A floating monitoring buoy has a square frame closed by black acrylic side covers, and this part holds a cover's upright edge in the slot of a corner leg. The leg is 190 mm long; its slot is 6.2 mm wide at the mouth, has lips 1.6 mm thick, opens to 11 mm behind them and is 6 mm deep from the leg's face. The cover is 3 mm thick and 538 mm wide, reaches 4 mm into the slot, and slides in from above. It must not rattle in waves, and may warm by 40 K in the sun, when it outgrows the aluminium frame by about 0.5 mm at each edge. Splash, sun and fresh water reach the part; 240 are needed a year.

The part must grip a sheet, stay in the slot and give way as the sheet grows. EPDM stands sun and water, and a constant section can be extruded as a coil and cut to the leg's 190 mm.

The section is a channel 6.2 wide and 6 deep, which fills the slot's mouth and reaches its floor. Its groove is 2.2 wide, so the 3 mm cover squeezes each 2 mm side wall by 0.4 and cannot rattle. The groove is 4.5 deep; the cover enters 4, which leaves the 0.5 that it needs in the sun.

A barb on each side stands out 0.6, starting 1.6 behind the face, exactly behind the slot's lip. It tapers inward over 2 mm, so the channel presses in by hand but stays behind the lips when the cover cools and its edge draws back. Along the slot the barbs hold nothing, and the tight groove drags on the cover: wet it with soapy water before the cover slides in or out, and hold the channel's upper end if it creeps along. The two inner corners are bevelled by 0.5 to clear the slot's narrowing floor.

CAD program (CadQuery, mm):

```python
"""Leg gasket."""

import cadquery as cq

SLOT = 6.2
LEG_L = 190
SLOT_LIP = 1.6
SLOT_DEPTH = 6
GASKET_GROOVE = 2.2
GASKET_DEPTH = 4.5
GASKET_BARB = 0.6


def gasket_outline():
    """The rubber channel that holds a cover in a slot; its mouth is at x = 0, and two barbs catch behind the slot's lips"""
    half = SLOT / 2
    flank = [(-GASKET_DEPTH, GASKET_GROOVE / 2), (0, GASKET_GROOVE / 2), (0, half), (-SLOT_LIP, half), (-SLOT_LIP, half + GASKET_BARB), (-SLOT_LIP - 2, half), (0.5 - SLOT_DEPTH, half), (-SLOT_DEPTH, half - 0.5)]
    return flank + [(x, -y) for x, y in flank[::-1]]


length = LEG_L

result = (
    cq.Workplane("XY")
    .workplane(offset=-length / 2)
    .polyline(gasket_outline())
    .close()
    .extrude(length)
)
```
